Ten of these form the tread of each mecanum wheel on an indoor robot. They roll on hard, dusty floors and must grip without marking.

- Wheel radius over the rollers: 37.5 mm. Each roller's axis passes 31 mm from the axle, at 45° to it; pitch 36°. The wheel should roll without bumps.
- Two plastic bushes go in, one from each end. Each is 14.5 mm long, 5.4 mm in diameter at the end face and 5.1 mm at its tip, with a flange 6.4 mm across and 0.8 mm thick outside.
- The bushes must stay put without glue.
- The roller with both flanges turns between two faces 31.56 mm apart and must not rub on them.
- Load: 22 N on one roller.
- Make 80,000 a year.

A smooth ride fixes the outline. The crown radius is 37.5 - 31 = 6.5 mm, and the barrel thins towards its ends so that each point touches the floor as the wheel turns. It is drawn as one arc through the crown and the calculated ends.

Length is 29.4 mm. With two 0.8 mm flanges this leaves 0.56 mm of end play between the faces. The full profile would need 30.6 mm, so the wheel dips very slightly between rollers. The outer edges are rounded by 0.8 mm.

TPU grips, resists wear and moulds in one shot, which suits 80,000 a year. The barrel leaves a mould that parts at its crown, so the flash falls on the tread and has to be removed.

The bore is 5.0 mm at the ends and tapers by 0.6° a side to 4.7 mm in the middle, which frees the core pins. It follows the bushes 0.4 mm undersize, so the stretched tread grips them along their length.

The part in build123d (millimetres):

```python
"""Roller."""

from math import cos, hypot, radians, sin, tan
from build123d import *

WHEEL_R = 37.5
ROLLERS = 10
ROLLER_PCR = 31
ROLLER_ANGLE = 45
ROLLER_HALF = 14.7
ROLLER_EDGE_R = 0.8
BUSH_D = 5.4
BUSH_PRESS = 0.4  # the tread is stretched over its bushes
DRAFT = 0.6
TAPER = tan(radians(DRAFT))


def roller_profile(turn):
    """Radius and place along a roller that touch the floor when the wheel has turned so far; this keeps the wheel round."""
    a, lean = radians(turn), radians(ROLLER_ANGLE)
    return hypot(1, cos(lean) * tan(a)) * (WHEEL_R * cos(a) - ROLLER_PCR), ROLLER_PCR * cos(lean) ** 2 / sin(lean) * tan(a) + WHEEL_R * sin(lean) * sin(a)


end_r, end_z = roller_profile(180 / ROLLERS)
mouth = (BUSH_D - BUSH_PRESS) / 2
with BuildPart() as roller:
    with BuildSketch(Plane.XZ) as section:
        with BuildLine():
            ThreePointArc((end_r, -end_z), roller_profile(0), (end_r, end_z))
            Polyline((end_r, end_z), (0, end_z), (0, -end_z), (end_r, -end_z))
        make_face()
        Polygon((mouth, -ROLLER_HALF), (WHEEL_R, -ROLLER_HALF), (WHEEL_R, ROLLER_HALF), (mouth, ROLLER_HALF), (mouth - ROLLER_HALF * TAPER, 0), align=None, mode=Mode.INTERSECT)
        fillet(section.vertices().group_by(Axis.X)[-1], ROLLER_EDGE_R)
    revolve(axis=Axis.Z)

result = roller.part
```
